- Locates work on a welding table: the work is pushed against its upright face and then clamped.
- Datum: the table's face, midway between two threads.
- Table: steel, 20 mm thick, M12 threads on a 100 mm grid. Two M12×35 screws hold the piece.
- The work's contact face is parallel to the line of the screws, 12.5 mm from it.
- Work may touch it up to 130 mm above the table. Taller work needs places where a clamp can hook in.
- The table tilts past upright, so nothing may stand more than 165 mm above it.
- Load: when the table stands on edge, 200 kg may lean on one piece: 2 kN, up to 100 mm above the table.
- Spatter, knocks from work and hammer.
- 800 a year, two for each table.

An upside-down T cut from plate gives foot and upright in one piece, without a weld. I use 25 mm S235, so that the plate's own face is the contact face, 12.5 mm from the screws' line.

The upright is 70 mm wide and 150 mm tall. The foot is 140 mm long and 20 mm thick, with two 13.5 mm holes 100 mm apart. The screws' heads clear the inner corner radius by 2 mm. Only the sole is milled, because it sets the face square to the table.

Two 28 mm holes, at 55 and 110 mm, take clamps for taller work. At the lower one 42 mm of width is left: 2,000 × 45/(42 × 25²/6) = 21 MPa. Where the upright meets the foot it is 22 MPa.

The narrow foot is the weak side. 2 kN at 100 mm, over 12.5 mm to the foot's edge, pulls 16 kN, or 8 kN on each M12 screw. They hold this, but they must be well tightened.

CAD program (build123d, mm):

```python
"""Stop block."""

import math
from dataclasses import dataclass, replace
from build123d import *

X, Y, Z = Vector(1, 0, 0), Vector(0, 1, 0), Vector(0, 0, 1)
THREADS = {3: (0.5, 2.5, 3.4, 6.5), 4: (0.7, 3.3, 4.5, 8), 5: (0.8, 4.2, 5.5, 10), 6: (1, 5, 6.6, 11), 8: (1.25, 6.8, 9, 14),
           10: (1.5, 8.5, 11, 18), 12: (1.75, 10.2, 13.5, 20), 16: (2, 14, 18, 26), 20: (1.5, 18.5, 22, 33)}
POINT = math.tan(math.radians(20))  # height of a 140 degree drill point over its radius


def on(origin, normal):
    """The plane of a face whose normal points out of the metal."""
    return Plane(origin, x_dir=Y if abs(Vector(normal).X) > 0.9 else X, z_dir=normal)


def up(z, x=0, y=0):
    return on((x, y, z), Z)


def down(z, x=0, y=0):
    return on((x, y, z), -Z)


def corners_of(width, height):
    return [(i * width / 2, j * height / 2) for i, j in ((1, 1), (-1, 1), (-1, -1), (1, -1))]


def outline(*corners):
    """A face through corners (u, v) or (u, v, radius)."""
    runs = []
    for before, corner, after in zip(corners[-1:] + corners[:-1], corners, corners[1:] + corners[:1]):
        here, radius = Vector(*corner[:2]), corner[2] if len(corner) > 2 else 0
        a, b = ((Vector(*p[:2]) - here).normalized() for p in (before, after))
        half = math.radians(a.get_angle(b)) / 2
        reach = radius / math.tan(half)
        runs.append([here + a * reach, here + (a + b).normalized() * (radius / math.sin(half) - radius), here + b * reach] if radius else [here])
    edges = []
    for run, following in zip(runs, runs[1:] + runs[:1]):
        if len(run) == 3:
            edges.append(Edge.make_three_point_arc(*run))
        if (run[-1] - following[0]).length > 1e-6:
            edges.append(Edge.make_line(run[-1], following[0]))
    face = Face(Wire(edges))
    return face if face.normal_at().Z > 0 else -face


def rounded_rectangle(width, height, radius):
    if width == height == 2 * radius:
        return Face(Wire.make_circle(radius))
    return outline(*[(u, v, radius) for u, v in corners_of(width, height)])


def disc(diameter):
    return rounded_rectangle(diameter, diameter, diameter / 2)


def prism(face, plane, height, taper=0, mode=Mode.ADD):
    """Extrudes a sketch from a plane; with taper it narrows as it goes."""
    if taper:
        return loft([plane * face, plane.offset(height) * inset(face, abs(height) * math.tan(math.radians(taper)))], ruled=True, mode=mode)
    return extrude(plane * face, height, dir=plane.z_dir, mode=mode)


def inset(face, distance):
    smaller = Face(face.outer_wire().offset_2d(-distance))
    return smaller if smaller.normal_at().Z > 0 else -smaller


def spun(profile):
    """The solid of a profile (radius, z) or (radius, z, corner radius) about the z axis."""
    return Solid.revolve(Plane.XZ * outline(*profile), 360, Axis.Z)


@dataclass(frozen=True)
class Cut:
    """A machined feature, square to the face it starts from."""
    face: Plane

    def at(self, place):
        return replace(self, face=Plane(place * self.face.location))

    @property
    def places(self):
        return [self.face.location * Pos(*p) for p in self.points]

    def spread(self, solid):
        return [solid.moved(place) for place in self.places]


@dataclass(frozen=True)
class Flat(Cut):
    """An open face, milled right across."""
    width: float
    height: float
    above: float = 8
    points: tuple = ((0, 0),)

    def solids(self):
        return self.spread(Solid.extrude(rounded_rectangle(self.width, self.height, 0), Z * self.above))


@dataclass(frozen=True)
class Holes(Cut):
    """Drilled holes. kind: "drill", "ream" or "tap"; sunk: a counterbore (diameter, height above the face); cone: the diameter of a countersink."""
    points: list
    d: float
    depth: float
    kind: str = "drill"
    through: bool = False
    sunk: tuple = ()
    above: float = 0
    point: float = POINT
    cone: float = 0

    @property
    def drill(self):
        return THREADS[self.d][1] if self.kind == "tap" else self.d

    @property
    def drilled(self):
        return self.depth + (2.5 * THREADS[self.d][0] if self.kind == "tap" and not self.through else 0)

    def solids(self):
        r, core = self.d / 2, self.drill / 2
        head = [(0, self.sunk[1]), (self.sunk[0] / 2, self.sunk[1]), (self.sunk[0] / 2, 0), (r, 0)] if self.sunk else [(0, self.above), (r, self.above)]
        if self.cone:
            head = [(0, self.above), (self.cone / 2 + self.above, self.above), (r, r - self.cone / 2)]
        foot = [(core, -self.depth), (core, -self.drilled)] if self.drilled > self.depth else []
        return self.spread(spun(head + [(r, -self.depth)] + foot + [(0, -self.drilled - (0 if self.through else core * self.point))]))

    def listed(self):
        """As the threads of a piece."""
        place = lambda p, z: list((self.face.location * Pos(*p, z)).position)
        return [{"male": False, "d": self.d, "pitch": THREADS[self.d][0], "from": place(p, 0), "to": place(p, -self.depth)} for p in self.points]


@dataclass(frozen=True)
class Screws(Cut):
    """A pattern of screws whose heads bear on face; grip is what they clamp."""
    points: list
    d: int
    length: float
    grip: float
    kind: str = "ISO4762"

    def clearance(self, sunk=0, depth=0):
        return Holes(self.face, self.points, THREADS[self.d][2], depth or self.grip, through=True, sunk=(THREADS[self.d][3], sunk) if sunk else ())

    def tapped(self, through=0):
        return Holes(self.face.offset(-self.grip), self.points, self.d, through or self.length - self.grip + 2 * THREADS[self.d][0], "tap", bool(through))

    @property
    def size(self):
        return f"{self.kind} M{self.d}x{self.length}"


def cut(*features):
    """Takes machined features out of the piece that is being built."""
    for feature in features:
        add(feature.solids(), mode=Mode.SUBTRACT)


def pierce(plane, points, shape, depth):
    """Holes of one shape, from a face into the metal."""
    for p in points:
        prism(Pos(*p) * shape, plane, -depth, mode=Mode.SUBTRACT)


TABLE_GRID = 100
STOP_BLOCK, STOP_BLOCK_FOOT, STOP_BLOCK_PLATE = (70, 150), (140, 20), 25
STOP_BLOCK_SCREWS = Screws(up(STOP_BLOCK_FOOT[1]), [(-TABLE_GRID / 2, 0), (TABLE_GRID / 2, 0)], 12, 35, STOP_BLOCK_FOOT[1])
STOP_BLOCK_FACE = Plane.XZ.offset(-STOP_BLOCK_PLATE / 2)
STOP_BLOCK_CUTS = [Flat(down(0), STOP_BLOCK_FOOT[0] + 4, STOP_BLOCK_PLATE + 4), STOP_BLOCK_SCREWS.clearance()]


def stop_block_blank(*cuts):
    (width, height), (length, foot) = STOP_BLOCK, STOP_BLOCK_FOOT
    half = [(length / 2, -1), (length / 2, foot, 3), (width / 2, foot, 4), (width / 2, height, 8)]
    with BuildPart() as blank:
        prism(outline(*half, *[(-u, *rest) for u, *rest in half[::-1]]), STOP_BLOCK_FACE, STOP_BLOCK_PLATE)
        pierce(STOP_BLOCK_FACE.offset(STOP_BLOCK_PLATE), [(0, height - 95), (0, height - 40)], disc(28), STOP_BLOCK_PLATE)
        cut(*cuts)
    return blank.part


result = stop_block_blank(*STOP_BLOCK_CUTS)
```
